The palm shell of a child's prosthetic hand covers the wearer's palm (50 mm wide, 20 mm thick) and carries all digits. Datum: middle of the knuckle axis; x toward the little finger, y toward the elbow, z up.

- Four finger links hinge at x = ±7 and ±21 and swing down 90°. Tongues: 5.2 mm wide, 5.6 mm radius. A stop horn on each rises 9.3 mm above its pin, its back face at y = 0. From 6.2 mm beyond the pin the links are 10.4 mm wide, and at 90° this heel stops them under the rim.
- An equal thumb link hinges at (−37.8, 35.6, 1.8), its axis along the arm, front end raised 22° and turned 6.5° outward.
- Digit pins: 4.8 mm, snap-in.
- Wrist axis: y = 69, same height; forearm ears 47.2 mm over their outer faces, 8 mm pins.
- 0.9 mm closing lines cross 21 mm above the wrist axis, the thumb's 18 mm; up to 110 and 120 N.
- 1.5 mm opening elastics are tied to this piece.
- A palm strap, 2 mm thick, is held under the rim by eight 2.2 × 8 mm tapping screws, at (x, y) = (±25.5, 11.5), (±27.9, 18.2), (±29.8, 42) and (±29.2, 49.1).

Splashes, 0 to 35 °C. Yearly need: 40.

One shell has to join five hinges, the wrist and ten cords, and each wearer's differs in scale. Printing it in PLA, rim down, makes that one piece; the support under the dome is broken out.

The dome is 65 mm wide over a cavity 55 mm wide and 24.4 mm high, which leaves 4.4 mm over the wearer's palm for padding. Nothing stands into it.

At the front, 6 mm slots divide a row of round lugs and give each tongue 0.4 mm a side. A 3 mm bar behind them stops the links' horns when the fingers are straight, and the cords drop through openings behind it. The thumb has its own fork on the side.

At the rear a raised bridge holds the lines at their height above the wrist, in tunnels of 3 mm, or 2.2 mm for the thumb's, and the fingers' elastics are tied round it. Grooves lead the cords over the dome. The wrist ears are 3.8 mm thick, start 24 mm from the middle and have 8.4 mm bores.

The model, in FreeCAD:

```python
"""Palm. The origin is level with the rim, 6 mm below the middle of the knuckle axis."""

import math
import FreeCAD as App
import Part
from FreeCAD import Vector

AXIS_Z = 6  # knuckle and wrist axes above the rim
WRIST_Y = 69
FINGER_PITCH = 14
FINGER_X = [(k - 1.5) * FINGER_PITCH for k in range(4)]
DIGIT_W = 10.4
THUMB_AT = (-37.8, 35.6, 7.8)
THUMB_DROP, THUMB_ROLL, THUMB_SWEEP = 1.5, 22, 6.5
GAP = 0.4  # between faces that move
LEAD = 0.3  # lead-in of bores and pins
END_PLAY = 0.1
PIN_D, PIN_FLAT = 4.8, 1.8  # printed lying on one flat, this far from the axis, which also keys it one way round
BORE_D, SEAT_D = 5.2, 5  # running bore in the link, push fit in the fork
SEAT_PLAY = (SEAT_D - PIN_D) / 2
HEAD_L = 1.4
HEAD_W = 6.2
HEAD_PLAY = 0.2
HEAD_POCKET_R = 0.4
PRONG_Y = (0.6, 1.9)
PRONG_TOP = 0.6
CATCH = 0.5
BARB_L = 1
BARB_PLAY = 0.2
LIP_GAP, LIP_L = 0.3, 1.2
LIP_Y = PRONG_Y[1] + LIP_GAP
BARB_ROOM, BARB_ROOM_DEPTH = 6, 0.2  # the oval pocket round a pin's end, and how far that end stands above its floor
TONGUE_W = 5.2
SLOT_W = TONGUE_W + 2 * GAP
HEEL_X = AXIS_Z + 0.2  # the heel of its rear shoulder stops the closed link under the palm's rim
FORK_R = 5.5
DOME = [  # y, half width, height, fullness
    (0, 27.3, 16.6, 4.4), (4, 28.5, 19, 3.9), (10, 30.2, 23.2, 3.4), (18, 31.6, 27.6, 3.1),
    (28, 32.4, 30.1, 3), (40, 32.4, 29.9, 3), (50, 31.6, 29.2, 3), (60, 29.4, 28, 3.1)]
PALM_L = DOME[-1][0]
CAVITY_W, CAVITY_H, CAVITY_R, CAVITY_ARC = 55, 24.4, 42, 26
CAVITY_FRONT = [(10.5, 22, 14), (14, 24.2, 17.6), (20, 26.1, 21.8), (28, CAVITY_W / 2, CAVITY_H)]  # y, half width, height
EAR_R, EAR_X, EAR_T, EAR_EDGE, EAR_BLEND = 7, 24, 3.8, 0.6, 2
CAVITY_REAR = [CAVITY_FRONT[-1], (40, CAVITY_W / 2, CAVITY_H), (51, 26.6, CAVITY_H), (63, EAR_X - 0.3, CAVITY_H)]  # its walls run out into the ears
LUG_R, LUG_X, LUG_EDGE = 6, 27.7, 1.3
SLOT_BACK, KNUCKLE_BAR_W, KNUCKLE_BAR_Z = 7.6, 3, 12.6
KNUCKLE_CATCH_X, RELEASE_W = 1.5, 7  # the knuckle pins' barbs open in a pocket of the middle lug
KNUCKLE_PIN_L = LUG_X - KNUCKLE_CATCH_X + BARB_PLAY + BARB_L
GROOVE_Y = [7, 9, 12, 17, 25, 33, 41, 51.5]  # stations of the four cord grooves
GROOVE_W = [5.8, 5.6, 4.8, 4.2, 3.9, 3.8, 3.7, 3.6]
GROOVE_DEPTH = [5, 3.6, 2.9, 2.6, 2.5, 2.5, 2.5, 2.6]
BRIDGE_PITCH = 8
BRIDGE_X = [(k - 2) * BRIDGE_PITCH for k in range(5)]  # thumb first
GROOVE_X = [[-20.9, -20.4, -19.5, -18.4, -16.3, -14, -11.5, BRIDGE_X[1]], [-7, -6.8, -6.2, -5.6, -4.6, -3.4, -2, BRIDGE_X[2]],
            [7, 6.8, 6.5, 6.2, 6.1, 6.4, 7, BRIDGE_X[3]], [20.9, 20.4, 19.6, 18.5, 17.3, 16.7, 16.3, BRIDGE_X[4]]]
RIB_NOSE, RIB_NOSE_R = (13, 13), 4.6  # the round end of the rib between two grooves
SADDLE_X, SADDLE_RAMP, BAR_BULGE = (6.5, 20.5), [(7, 15.6), (9, 19.2), (12.4, 22.6)], (6.5, 4.8)
BRIDGE_Y, BRIDGE_TOP, BRIDGE_R, BRIDGE_HALF, BRIDGE_END_R, BRIDGE_BLEND = 51, 31.2, 100, 19.5, 4, 6
BRIDGE_FOOT = [(21.4, 24.4), (24, 21.4)]  # its ends run out into the dome
TUNNEL_D, TUNNEL_ROOF = 3, 1.7
MOUTH_L, MOUTH_SLOPE = 1.6, 25  # the tunnels' floors fall away at the rear, where the lines bend
THUMB_TUNNEL, THUMB_TUNNEL_D = [(-17.2, PALM_L - MOUTH_L, 23.5), (-16.2, 49.5, 26.1)], 2.2
GUIDE_X, GUIDE_Y, GUIDE_TOP, GUIDE_R = (-24.5, -14), (37.5, 51.5), 28.4, 2.6
GUIDE_WAY = [(-19.5, 45, 25.9), (-26.5, 41, 23.4)]  # the thumb line's tunnel
THUMB_WAY = [(-25.5, 41.3, 23.2), (-28.4, 40.2, 20), (-30.4, 39.2, 15.5)]  # and its groove
FORK_W, THUMB_ROOF_Z, FORK_ROOT, FORK_FOOT = 13.4, 16.6, 12, (-2.4, -11)
THUMB_PIN_L = FORK_W - 1  # its barb lies sunk in the rear cheek
FORK_BLEND, GUIDE_BLEND, ROOF_CORNER = 3, 3, 1.2
FIXING_D, FIXING_TOP_Y, FIXING_SIDE = 2.2, 29, [(27.7, 51, 20.2, 30), (31.8, 22, 3.7, 0)]  # x, y, z, angle
WRIST_BORE = 8.4
STRAP_SCREWS = [(25.5, 11.5), (27.9, 18.2), (29.8, 42), (29.2, 49.1)]  # on each side, in the middle of the wall
RIM_PILOT_D = 1.8
RIM_PILOT_DEPTH = 7.6
X, Y, Z = Vector(1, 0, 0), Vector(0, 1, 0), Vector(0, 0, 1)


def sin(degrees):
    return math.sin(math.radians(degrees))


def cos(degrees):
    return math.cos(math.radians(degrees))


def tan(degrees):
    return math.tan(math.radians(degrees))


def placed(shape, placement):
    return shape.transformed(placement.toMatrix())


def prism(points, way):
    return Part.Face(Part.makePolygon(points + points[:1])).extrude(way)


def bezier(*poles):
    curve = Part.BezierCurve()
    curve.setPoles(list(poles))
    return curve.toShape()


def loft(wires):
    """A smooth solid through the wires."""
    return Part.makeLoft(wires, True, False, False, 8)


def rounded(box, axis, radius):
    """The box with its edges along the axis rounded."""
    return box.makeFillet(radius, [e for e in box.Edges if abs(e.tangentAt(e.FirstParameter).dot(axis)) > 0.9])


def slot(a, b, d, way):
    """A round-ended bar, d wide, with its ends centred on a and b."""
    along = (b - a).normalize() * (d / 2)
    side = way.cross(along).normalize() * (d / 2)
    outline = Part.Wire([
        Part.Arc(a + side, a - along, a - side).toShape(),
        Part.LineSegment(a - side, b - side).toShape(),
        Part.Arc(b - side, b + along, b + side).toShape(),
        Part.LineSegment(b + side, a + side).toShape()])
    return Part.Face(outline).extrude(way)


def middle(edge):
    return edge.valueAt((edge.FirstParameter + edge.LastParameter) / 2)


def seam(body, added, joined):
    """The edges of the joined shape along which its two parts meet."""
    old = Part.makeCompound(body.Edges + added.Edges)
    return [e for e in joined.Edges if old.distToShape(Part.Vertex(middle(e)))[0] > 0.001]


def smooth(ys, values, y):
    """The value at y, on a curve through the given ones that doesn't overshoot them."""
    k = max([0] + [i for i in range(len(ys) - 1) if ys[i] <= y])
    step = ys[k + 1] - ys[k]
    t = (y - ys[k]) / step
    rates = [(values[i + 1] - values[i]) / (ys[i + 1] - ys[i]) for i in range(len(ys) - 1)]
    slopes = [rates[0], *(2 * p * q / (p + q) if p * q > 0 else 0 for p, q in zip(rates, rates[1:])), rates[-1]]
    return (1 + 2 * t) * (1 - t) ** 2 * values[k] + t * t * (3 - 2 * t) * values[k + 1] + step * t * (1 - t) * ((1 - t) * slopes[k] - t * slopes[k + 1])


def dome_row(y):
    """Half width, height and fullness of the dome at y."""
    ys, *columns = zip(*DOME)
    return [smooth(ys, column, y) for column in columns]


def dome_z(x, y):
    half, high, full = dome_row(y)
    return high * (1 - (abs(x) / half) ** full) ** (1 / full)


def dome_section(y):
    half, high, full = dome_row(y)
    fine = [Vector(half * math.copysign(abs(cos(k / 2)) ** (2 / full), cos(k / 2)), y, high * abs(sin(k / 2)) ** (2 / full) * (0 < k < 360)) for k in range(361)]
    run = [0]
    for a, b in zip(fine, fine[1:]):
        run.append(run[-1] + (b - a).Length)
    points = [fine[0]]
    for k in range(1, 16):
        s = run[-1] * k / 16
        i = sum(r <= s for r in run) - 1
        points.append(fine[i] + (fine[i + 1] - fine[i]) * ((s - run[i]) / (run[i + 1] - run[i])))
    points.append(fine[-1])

    # poles of the cubic spline through the points that starts and ends upright
    lift = Vector(0, 0, run[-1] / 48)
    poles = [points[0], points[0] + lift, *points[1:-1], points[-1] + lift, points[-1]]
    for _ in range(40):
        for k in range(1, 16):
            before, after = 1 / 4 if k == 1 else 1 / 6, 1 / 4 if k == 15 else 1 / 6
            poles[k + 1] = (points[k] - poles[k] * before - poles[k + 2] * after) * (1 / (1 - before - after))
    arch = Part.BSplineCurve()
    arch.buildFromPolesMultsKnots(poles, [4] + [1] * 15 + [4], [float(k) for k in range(17)], False, 3)
    return Part.Wire([arch.toShape(), Part.LineSegment(points[-1], points[0]).toShape()])


def make_dome():
    """The dome, closed underneath by a true plane."""
    body = loft([dome_section(PALM_L * k / 15) for k in range(16)])
    base = [f for f in body.Faces if f.BoundBox.ZMax < 1][0]
    outline = [e.Curve.toShape(e.FirstParameter, e.LastParameter) for e in base.Edges]
    floor = Part.Face(Part.Wire(Part.sortEdges(outline)[0]))
    skin = Part.makeCompound([f for f in body.Faces if f.BoundBox.ZMax > 1] + [floor])
    skin.sewShape()
    return Part.makeSolid(skin)


def vault_section(y, half, top, radius, arc):
    """Room for the wearer's palm: a round crown, on which the padding lies, and sides that come down upright."""
    x, z = radius * sin(arc), top - radius * (1 - cos(arc))
    knee, foot = z - (half - x) * tan(arc), min(AXIS_Z, z / 3)
    return Part.Wire([
        Part.Arc(Vector(x, y, z), Vector(0, y, top), Vector(-x, y, z)).toShape(),
        bezier(Vector(-x, y, z), Vector(-half, y, knee), Vector(-half, y, foot), Vector(-half, y, -2)),
        Part.LineSegment(Vector(-half, y, -2), Vector(half, y, -2)).toShape(),
        bezier(Vector(half, y, -2), Vector(half, y, foot), Vector(half, y, knee), Vector(x, y, z))])


def groove_section(finger, y):
    x, width, depth = (smooth(GROOVE_Y, column, y) for column in (GROOVE_X[finger], GROOVE_W, GROOVE_DEPTH))
    r, z = width / 2, dome_z(x, y) - depth
    floor = bezier(Vector(x - r, y, z + 2.2), Vector(x - r, y, z - 0.7), Vector(x + r, y, z - 0.7), Vector(x + r, y, z + 2.2))
    sides = Part.makePolygon([Vector(x + r, y, z + 2.2), Vector(x + r + 0.3, y, z + 9), Vector(x - r - 0.3, y, z + 9), Vector(x - r, y, z + 2.2)])
    return Part.Wire([floor, *sides.Edges])


def bridge_z(x):
    return BRIDGE_TOP - BRIDGE_R + math.sqrt(BRIDGE_R ** 2 - x ** 2)


def tunnel_z(x):
    return bridge_z(x) - TUNNEL_ROOF - TUNNEL_D / 2


def rod(a, b, d):
    """A round bar or bore from a to b."""
    way = Vector(*b) - Vector(*a)
    return Part.makeCylinder(d / 2, way.Length, Vector(*a), way)


def bore(origin, d, start, end):
    """A pin's bore along X, with a lead-in at both mouths."""
    r = d / 2
    half = [(start, 0), (end, 0), (end, r + LEAD), (end - LEAD, r), (start + LEAD, r), (start, r + LEAD)]
    points = [origin + Vector(x, y, 0) for x, y in half]
    return Part.Face(Part.makePolygon(points + points[:1])).revolve(origin, X, 360)


def barrel(radius, length):
    """The round of a row of lugs, along X."""
    lugs = Part.makeCylinder(radius, length, Vector(0, 0, -length / 2)).rotated(Vector(), Y, 90)
    return lugs.makeFillet(LUG_EDGE, [e for e in lugs.Edges if isinstance(e.Curve, Part.Circle)])


def pin_seat(length, head_w):
    """What is cut away for a snap pin, in that pin's axes: pocket for its head, keyed hole, and room for its barb behind a lip."""
    catch, floor = length - BARB_L - BARB_PLAY, -PIN_FLAT - HEAD_PLAY
    head = Part.makeBox(2 * HEAD_L, head_w + 2 * HEAD_PLAY, PIN_D / 2 + PIN_FLAT + 2 * HEAD_PLAY, Vector(-HEAD_L, -head_w / 2 - HEAD_PLAY, floor))
    head = rounded(head, X, HEAD_POCKET_R)
    shank = Part.makeCylinder(SEAT_D / 2, length, Vector(), X)
    shank = shank.cut(Part.makeBox(length + 2, 2 * SEAT_D, SEAT_D, Vector(-1, -SEAT_D, -PIN_FLAT - SEAT_PLAY - SEAT_D)))
    # the corner on the prong's side is cut out square, so that the prong hangs free
    corner = Part.makeBox(length, PRONG_Y[1], -floor, Vector(0, LIP_Y - PRONG_Y[1], floor))
    lip = Part.makeBox(LIP_L, CATCH, SEAT_D, Vector(catch - LIP_L, LIP_Y, -SEAT_D / 2))
    room = Part.makeBox(BARB_L + 2 * BARB_PLAY, BARB_ROOM / 2, PRONG_TOP + HEAD_PLAY - floor, Vector(catch, 0, floor))
    end, reach = length - BARB_ROOM_DEPTH, (BARB_ROOM - BORE_D) / 2
    oval = slot(Vector(end, LEAD - reach, 0), Vector(end, LEAD + reach, 0), BORE_D, X * HEAD_L)
    return head.fuse(shank).fuse(corner).cut(lip).fuse(room).fuse(oval).removeSplitter()


THUMB = App.Placement(Vector(*THUMB_AT), App.Rotation(Z, -THUMB_SWEEP) * App.Rotation(X, -THUMB_ROLL) * App.Rotation(Z, 180) * App.Rotation(Y, THUMB_DROP))
THUMB_PIN = THUMB * App.Placement(Vector(0, FORK_W / 2, 0), App.Rotation(Vector(0, -1, 0), Vector(0, 0, 1), Vector(-1, 0, 0)))
KNUCKLE_PINS = [App.Placement(Vector(side * LUG_X, 0, AXIS_Z), App.Rotation(Vector(-side, 0, 0), Vector(0, 0, 1), Vector(0, side, 0))) for side in (-1, 1)]
RIM_SCREWS = [(side * x, y) for side in (-1, 1) for x, y in STRAP_SCREWS]


def make_fork():
    """The thumb's fork, with a flat roof and a sloping foot."""
    foot = (FORK_R * cos(-50), FORK_R * sin(-50))
    outline = [(0, 12), (-FORK_ROOT, 12), (-FORK_ROOT, FORK_FOOT[1]), FORK_FOOT, foot, (0, 0)]
    fork = placed(prism([Vector(x, -FORK_W / 2, z) for x, z in outline], Y * FORK_W), THUMB)
    fork = fork.common(Part.makeBox(60, 60, THUMB_ROOF_Z, Vector(-70, 5, 0)))
    return fork.makeChamfer(ROOF_CORNER, [
        e for e in fork.Edges
        if e.Length > LUG_R and abs(THUMB.inverse().multVec(e.CenterOfMass).x) < LEAD and e.CenterOfMass.y > THUMB_AT[1] + LUG_R])


def make_guide():
    """Turns the thumb's line, and holds its elastic."""
    guide = Part.makeBox(GUIDE_X[1] - GUIDE_X[0], GUIDE_Y[1] - GUIDE_Y[0], 8, Vector(GUIDE_X[0], GUIDE_Y[0], GUIDE_TOP - 8))
    guide = rounded(guide, Z, 4)
    return guide.makeFillet(GUIDE_R, [e for e in guide.Edges if e.CenterOfMass.z > GUIDE_TOP - 0.01])


def make_bridge():
    edge = bridge_z(BRIDGE_HALF)
    crown = Part.Arc(Vector(-BRIDGE_HALF, BRIDGE_Y, edge), Vector(0, BRIDGE_Y, BRIDGE_TOP), Vector(BRIDGE_HALF, BRIDGE_Y, edge))
    end = [(BRIDGE_HALF, edge), *BRIDGE_FOOT]
    rest = Part.makePolygon([Vector(x, BRIDGE_Y, z) for x, z in end + [(-x, z) for x, z in end[::-1]]])
    bridge = Part.Face(Part.Wire([crown.toShape(), *rest.Edges])).extrude(Y * (PALM_L - BRIDGE_Y))
    for z, radius in ((edge, BRIDGE_END_R), (BRIDGE_FOOT[0][1], BRIDGE_BLEND)):
        bridge = bridge.makeFillet(radius, [e for e in bridge.Edges if e.BoundBox.YLength > 1 and abs(e.CenterOfMass.z - z) < 0.01])
    return bridge.makeChamfer(0.5, [e for e in bridge.Edges if e.BoundBox.YLength < 1 and e.CenterOfMass.z > 22])


def make_saddle():
    """The hollow that joins two grooves round a rib's nose."""
    floor = SADDLE_RAMP[0][1]
    ramp = Part.Arc(*[Vector(SADDLE_X[0], y, z) for y, z in SADDLE_RAMP])
    rest = [SADDLE_RAMP[-1], (SADDLE_RAMP[-1][0], 27), (KNUCKLE_BAR_W + 0.1, 27), (KNUCKLE_BAR_W + 0.1, floor), SADDLE_RAMP[0]]
    rest = Part.makePolygon([Vector(SADDLE_X[0], y, z) for y, z in rest])
    saddle = Part.Face(Part.Wire([ramp.toShape(), *rest.Edges])).extrude(X * (SADDLE_X[1] - SADDLE_X[0]))
    saddle = saddle.cut(Part.makeCone(RIB_NOSE_R + 1.4, RIB_NOSE_R - 0.8, 14, Vector(*RIB_NOSE, floor - 1)))
    bulge = Part.Ellipse(Vector(sum(SADDLE_X) / 2, 1, floor - 1), *BAR_BULGE)
    return saddle.cut(Part.Face(Part.Wire([bulge.toShape()])).extrude(Z * 14))


def make_ear():
    top = AXIS_Z + EAR_R
    foot = (WRIST_Y + math.sqrt(EAR_R ** 2 - AXIS_Z ** 2), 0)

    def at(y, z):
        return Vector(EAR_X, y, z)

    root = Part.makePolygon([at(PALM_L, top + EAR_BLEND), at(PALM_L - EAR_R, top + EAR_BLEND), at(PALM_L - EAR_R, 0), at(*foot)])
    outline = Part.Wire([
        *root.Edges,
        Part.Arc(at(*foot), at(WRIST_Y + EAR_R, AXIS_Z), at(WRIST_Y, top)).toShape(),
        Part.LineSegment(at(WRIST_Y, top), at(PALM_L + EAR_BLEND, top)).toShape(),
        Part.Arc(at(PALM_L + EAR_BLEND, top), at(PALM_L + EAR_BLEND * (1 - cos(45)), top + EAR_BLEND * (1 - sin(45))), at(PALM_L, top + EAR_BLEND)).toShape()])
    ear = Part.Face(outline).extrude(X * EAR_T)
    return ear.makeChamfer(EAR_EDGE, [e for e in ear.Edges if e.BoundBox.XMin > EAR_X + EAR_T - 0.01])


def make_palm():
    dome, fork, guide = make_dome(), make_fork(), make_guide()
    palm = dome.fuse(fork).removeSplitter()
    palm = palm.makeFillet(FORK_BLEND, [e for e in seam(dome, fork, palm) if 2 < middle(e).z < THUMB_ROOF_Z - 2])
    joined = palm.fuse(guide)
    palm = joined.makeFillet(GUIDE_BLEND, seam(palm, guide, joined))
    for finger in range(4):
        palm = palm.cut(loft([groove_section(finger, GROOVE_Y[0] + (GROOVE_Y[-1] - GROOVE_Y[0]) * k / 20) for k in range(21)]))
    saddle = make_saddle()
    palm = palm.cut(saddle).cut(saddle.mirror(Vector(), X))
    palm = palm.fuse(make_bridge()).removeSplitter()
    palm = palm.fuse(placed(barrel(LUG_R - LEAD, FORK_W), THUMB * App.Placement(Vector(), App.Rotation(Z, 90)))).removeSplitter()
    palm = palm.fuse(barrel(LUG_R, 2 * LUG_X).translated(Vector(0, 0, AXIS_Z))).removeSplitter()  # the knuckle lugs, which the slots divide

    # wrist ears
    ear = make_ear()
    palm = palm.fuse(ear).fuse(ear.mirror(Vector(), X)).removeSplitter()
    for side in (-1, 1):
        palm = palm.cut(bore(Vector(0, WRIST_Y, AXIS_Z), WRIST_BORE, *sorted((side * EAR_X, side * (EAR_X + EAR_T)))))

    # room for the wearer's palm: nothing stands into it
    for rows in (CAVITY_FRONT, CAVITY_REAR):
        palm = palm.cut(loft([vault_section(*row, CAVITY_R, CAVITY_ARC) for row in rows]))

    # knuckle slots, and the openings through which the cords drop behind the knuckle bar
    for x in FINGER_X:
        palm = palm.cut(Part.makeBox(SLOT_W, SLOT_BACK + LUG_R + 1, KNUCKLE_BAR_Z + 1, Vector(x - SLOT_W / 2, -LUG_R - 1, -1)))
    for x in FINGER_X:
        opening = Part.makeBox(SLOT_W, SLOT_BACK - KNUCKLE_BAR_W, 12, Vector(x - SLOT_W / 2, KNUCKLE_BAR_W, KNUCKLE_BAR_Z - 1))
        palm = palm.cut(rounded(opening, Z, 1.2))
    seat = pin_seat(KNUCKLE_PIN_L, HEAD_W)
    for place in KNUCKLE_PINS:
        palm = palm.cut(placed(seat, place))
    # the barbs' pocket opens downward, to release them
    palm = palm.cut(Part.makeBox(2 * KNUCKLE_CATCH_X, RELEASE_W, 1 + AXIS_Z + BARB_ROOM / 2 + LEAD, Vector(-KNUCKLE_CATCH_X, -RELEASE_W / 2, -1)))

    # thumb slot, cord opening and pin seat
    roof = KNUCKLE_BAR_Z - AXIS_Z
    palm = palm.cut(placed(Part.makeBox(8 + SLOT_BACK, SLOT_W, roof + 14, Vector(-SLOT_BACK, -SLOT_W / 2, -14)), THUMB))
    # the foot is hollow between two webs, and the link's heel stops against its ceiling
    hollow, half = [(8, -AXIS_Z), (-HEEL_X, -AXIS_Z), (-HEEL_X - GAP, -14), (8, -14)], DIGIT_W / 2 + GAP
    palm = palm.cut(placed(prism([Vector(x, -half, z) for x, z in hollow], Y * (2 * half)), THUMB))
    palm = palm.cut(placed(Part.makeCylinder(1.9, 8, Vector(1.8 - SLOT_BACK, 0, 4)), THUMB))
    palm = palm.cut(placed(pin_seat(THUMB_PIN_L, HEAD_W), THUMB_PIN))

    # cord ways through the bridge and the guide
    for x in BRIDGE_X[1:]:
        palm = palm.cut(rod((x, BRIDGE_Y - 1, tunnel_z(x)), (x, PALM_L + 1, tunnel_z(x)), TUNNEL_D))
        mouth = Vector(x, PALM_L - MOUTH_L, tunnel_z(x) - LEAD)
        palm = palm.cut(rod(mouth, mouth + Vector(0, cos(MOUTH_SLOPE), -sin(MOUTH_SLOPE)) * 3, TUNNEL_D - 2 * LEAD))
    mouth, front = (Vector(*p) for p in THUMB_TUNNEL)
    palm = palm.cut(rod(front, mouth + (mouth - front) * (1 / 3), THUMB_TUNNEL_D))
    palm = palm.cut(rod(mouth, mouth + Vector(sin(MOUTH_SLOPE / 2), 1, sin(MOUTH_SLOPE / 2)) * 3, THUMB_TUNNEL_D - END_PLAY))  # it flares toward the line's end on the forearm
    floor = GUIDE_WAY[0][2] - 0.9
    start, end = Vector(BRIDGE_X[0], BRIDGE_Y - 1.8, floor), Vector(*GUIDE_WAY[0][:2], floor)
    palm = palm.cut(slot(start, end, TUNNEL_D + 0.2, Z * 5))
    palm = palm.cut(rod(*GUIDE_WAY, TUNNEL_D - 0.2))
    curve = Part.BSplineCurve()
    curve.interpolate([Vector(*p) for p in THUMB_WAY])
    way = curve.toShape()
    section = Part.Circle(Vector(*THUMB_WAY[0]), way.tangentAt(way.FirstParameter), TUNNEL_D / 2 + 0.1)
    palm = palm.cut(Part.Wire([way]).makePipeShell([Part.Wire([section.toShape()])], True, False))

    # spare fixing holes
    palm = palm.cut(rod((0, FIXING_TOP_Y, CAVITY_H - 3), (0, FIXING_TOP_Y, BRIDGE_TOP), FIXING_D))
    for x, y, z, rise in FIXING_SIDE:
        for side in (-1, 1):
            mouth, out = Vector(side * x, y, z), Vector(side * cos(rise), 0, sin(rise))
            palm = palm.cut(rod(mouth - out * 10, mouth + out * 3, FIXING_D))

    # pilot holes of the strap's screws
    for x, y in RIM_SCREWS:
        palm = palm.cut(rod((x, y, -1), (x, y, RIM_PILOT_DEPTH), RIM_PILOT_D))
    return palm.removeSplitter()


result = make_palm()
Part.show(result)
```
